Users change a blotting pad's filter paper by hand, and this piece holds the new one: 0.2 mm thick, with a 20 mm hole, on a 3 mm foam ring whose hole is also 20 mm. Both lie on a disc whose central stub, 17.2 mm across, stands 3.21 mm out from the foam's seat and has a groove 0.5 mm deep in the 1.5 mm next to the seat. The foam should be squeezed by 0.5 to 0.7 mm so that the paper turns with the disc, and pushes back with up to 30 N; nothing may stand more than 0.7 mm proud of the held paper, everything gets wet, and 80 are needed a year.

It must snap on and off without tools, yet hold against the foam. The ring is acetal, which is springy and unharmed by water, turned from rod and then slit once, 0.8 mm wide, so that it can open.

A flange of 25 mm and 0.6 mm thickness presses the paper round its hole and stays within the 0.7 mm allowed. A sleeve of 19.2 mm passes both holes, and reaches to 0.09 mm from the foam's seat. The flange's underside then lies 2.60 mm from the seat, which squeezes the foam by 0.60 mm.

Inside the sleeve a lip of 16.6 mm catches in the groove, 0.3 mm a side under the stub. Both its flanks are ramps: one, 30° from the axis, opens the ring as it goes on; the other, at 60°, holds it, and opens it as it is taken off. Opening by 0.3 mm in radius bends flange and sleeve together. Their neutral line lies at 9.8 mm radius, 2.7 mm inside the rim, which is strained by about 2.7 × 0.3 / 9.8² = 0.8%, little for acetal.

The holding ramp is steep because of the foam. With 2800 N/mm² for acetal and 6.0 mm⁴ for the section, opening the ring by 0.3 mm takes about 2π × 2800 × 6.0 × 0.3 / 9.8³ = 34 N all round, or 112 N/mm. Without friction a ramp of 30° would make of this only 34 × tan 30° = 20 N of hold. Against a foam of 30 / 0.59 = 51 N/mm, a ring that squeezes it by 0.59 mm when fully shut would then ride out by 30 / (51 + 112 × tan² 30°) = 0.34 mm, and leave 0.25 mm of squeeze instead of at least 0.5 mm. So the ramp on the flange's side of the lip stands at 60° from the axis, and meets the groove's edge 1.01 mm from the flange's underside. It holds 34 × tan 60° = 59 N. Fully shut, the ring would squeeze the foam by 0.69 mm, which takes 51 × 0.69 = 35 N; it gives way by 35 / (51 + 112 × tan² 60°) = 0.09 mm, which leaves 0.60 mm, and the stub stands 3.21 - 2.60 = 0.61 mm proud of the paper. Acetal creeps under a standing load, but even at half its stiffness the ring gives way by only 35 / (51 + 56 × tan² 60°) = 0.16 mm, which leaves 0.53 mm. That is nearly all of the 0.3 / tan 60° = 0.17 mm that the ramp allows, so the margin then comes from friction: with a coefficient of only 0.1, which acts like 6° more of ramp, the ring still holds 17 × tan 66° = 38 N against the foam's 51 × 0.53 = 27 N. The ring is taken off by lifting one end at the slit first, with a fingernail, as a straight pull would be heavy.

The sleeve has to pass the holes while the ring is open, too. A sleeve of 19.8 mm would open to 19.8 + 0.6 = 20.4 mm while the lip rides over the stub, in holes of 20 mm, and could tear the paper. At 19.2 mm outside it opens to 19.8 mm.

CAD program (build123d, mm):

```python
"""Clip ring. z = 0 is the flange's underside, on the paper; z runs toward the foam's seat, which lies at z = 2.6."""

import math
from build123d import *

BLOT_ANGLE = 15.1
PAD_D = 48
PAD_TILT = 6
PAPER_T = 0.2
PAD_T = 3
CLIP_SLEEVE = 19.2  # opens to 19.8 as the lip rides over the stub, in holes of 20
CLIP_HOLD, CLIP_BITE = 60, 0.1  # the lip's front ramp, and how much nearer the flange it meets the groove's edge, as the foam pushes the ring back
CLIP_T, CLIP_D, CLIP_LIP, CLIP_RAMP, CLIP_SLIT, STUB_D = 0.6, 25, 0.3, 30, 0.794, 17.2
BEVEL_D, PAD_BEVEL = 40.6, BLOT_ANGLE - PAD_TILT  # outside BEVEL_D the pad's face slopes back by PAD_BEVEL degrees
BEVEL_SLOPE = math.tan(math.radians(PAD_BEVEL))
PAD_CROWN = round((PAD_D - BEVEL_D) / 2 * BEVEL_SLOPE, 2)  # the face stands so far ahead of its rim; the clip squeezes the foam as much
CUT = Mode.SUBTRACT


def span(half):
    return (-half, half)


def block(x, y, z, mode=Mode.ADD):
    """A box between the limits x, y and z."""
    with Locations((min(x), min(y), min(z))):
        Box(*(max(v) - min(v) for v in (x, y, z)), align=Align.MIN, mode=mode)


def outline(*corners):
    """A flat face through corners (x, y) or (x, y, radius)."""
    with BuildSketch() as sketch:
        Polygon(*[c[:2] for c in corners], align=None)
        for x, y, radius in (c for c in corners if len(c) > 2):
            fillet(sketch.vertices().sort_by_distance((x, y, 0))[0], radius)
    return sketch.sketch


def chamfered(profile):
    """The (radius, z) corners of a turned profile of (diameter, z) or (diameter, z, chamfer)."""
    points, corners = [Vector(p[0] / 2, p[1]) for p in profile], []
    for k, (p, given) in enumerate(zip(points, profile)):
        beside = (points[k - 1], points[(k + 1) % len(points)])
        corners += [p + (q - p).normalized() * given[2] for q in beside] if len(given) > 2 else [p]
    return [(round(c.X, 4), round(c.Y, 4)) for c in corners]


def spin(profile, mode=Mode.ADD):
    revolve(Plane.XZ * outline(*chamfered(profile)), Axis.Z, mode=mode)


DISC_Z = PAPER_T + PAD_T
LAND_Z = DISC_Z - PAD_CROWN
CLIP_GROOVE, LIP_D, CLIP_BORE, CLIP_TOP = (STUB_D - 1, LAND_Z - 1.5, LAND_Z), STUB_D - 2 * CLIP_LIP, STUB_D + 0.2, LAND_Z - 0.1
RAMP_RUN = 1 / math.tan(math.radians(CLIP_RAMP))  # the lip's rear ramp opens the ring as it goes on
HOLD_RUN, HOLD_Z = 1 / math.tan(math.radians(CLIP_HOLD)), CLIP_GROOVE[1] - CLIP_BITE  # the lip's front ramp bears on the groove's edge
CLIP_PROFILE = [(CLIP_BORE, -CLIP_T), (CLIP_D, -CLIP_T), (CLIP_D, 0), (CLIP_SLEEVE, 0), (CLIP_SLEEVE, CLIP_TOP, 0.3), (CLIP_BORE, CLIP_TOP),
                (LIP_D, CLIP_TOP - (CLIP_LIP + 0.1) * RAMP_RUN), (LIP_D, HOLD_Z + CLIP_LIP * HOLD_RUN),
                (CLIP_BORE, HOLD_Z - 0.1 * HOLD_RUN)]

with BuildPart() as ring:
    spin(CLIP_PROFILE)
    block((0, CLIP_D), span(CLIP_SLIT / 2), (-CLIP_T, DISC_Z), CUT)

result = ring.part
```
